Gear oil stands in front of a motor whose shaft turns at up to 5,000 rpm. A rubber lip seal keeps it out, and needs a track to run on.

- Shaft seat: 35.04 mm, from the mounting face to 11.5 mm behind it.
- Front bearing: bore 40 mm, its inner ring 56 mm over the shoulder. Its front face lies 11 mm behind the mounting face, and only a light press fit otherwise keeps this ring from creeping forward on the shaft.
- Seal: any standard size for a 72 mm bore, 8 mm wide, flush with the mounting face; its lip runs 2.5 mm behind that face.
- The seal is pushed on from the front, over this part.
- It should last 20,000 hours; 10,000 motors a year.

One ring can do both jobs: carry the seal's lip and hold the bearing. It fills the 11 mm from the mounting face to the inner ring and is pressed on with 0.04 mm of grip.

I make it 50 mm outside, for a standard 50 x 72 x 8 seal. After the chamfers it then bears on the inner ring up to 48.6 mm, clear of the ring's 56 mm shoulder and of everything that stands still. At 5,000 rpm the lip sees 13 m/s, which an FKM seal stands.

A lip wears a groove into soft steel, so the sleeve is 100Cr6, turned from tube, hardened and ground. The track is plunge-ground, because feed marks would pump oil past the lip. Edges of 0.7 mm help the seal on, and the lip runs well behind them.

The model, in FreeCAD:

```python
"""Seal sleeve. The seal's hardened track; it also holds the front bearing on the shaft."""

import FreeCAD as App
import Part
from FreeCAD import Vector

SHOULDER_D, SLEEVE_EDGE = 35, 0.7
SEAL = (50, 72, 8)
FRONT_BEARING_AT = 11


def ring_section(bore, outside, z0, z1, edge):
    """The section of a plain ring, with its four edges broken."""
    r0, r1 = bore / 2, outside / 2
    points = [
        Vector(r0 + edge, 0, z0),
        Vector(r1 - edge, 0, z0),
        Vector(r1, 0, z0 + edge),
        Vector(r1, 0, z1 - edge),
        Vector(r1 - edge, 0, z1),
        Vector(r0 + edge, 0, z1),
        Vector(r0, 0, z1 - edge),
        Vector(r0, 0, z0 + edge),
    ]
    return Part.Face(Part.makePolygon(points + points[:1]))


section = ring_section(SHOULDER_D, SEAL[0], 0, FRONT_BEARING_AT, SLEEVE_EDGE)
sleeve = section.revolve(Vector(0, 0, 0), Vector(0, 0, 1), 360)

result = sleeve
Part.show(result)
```
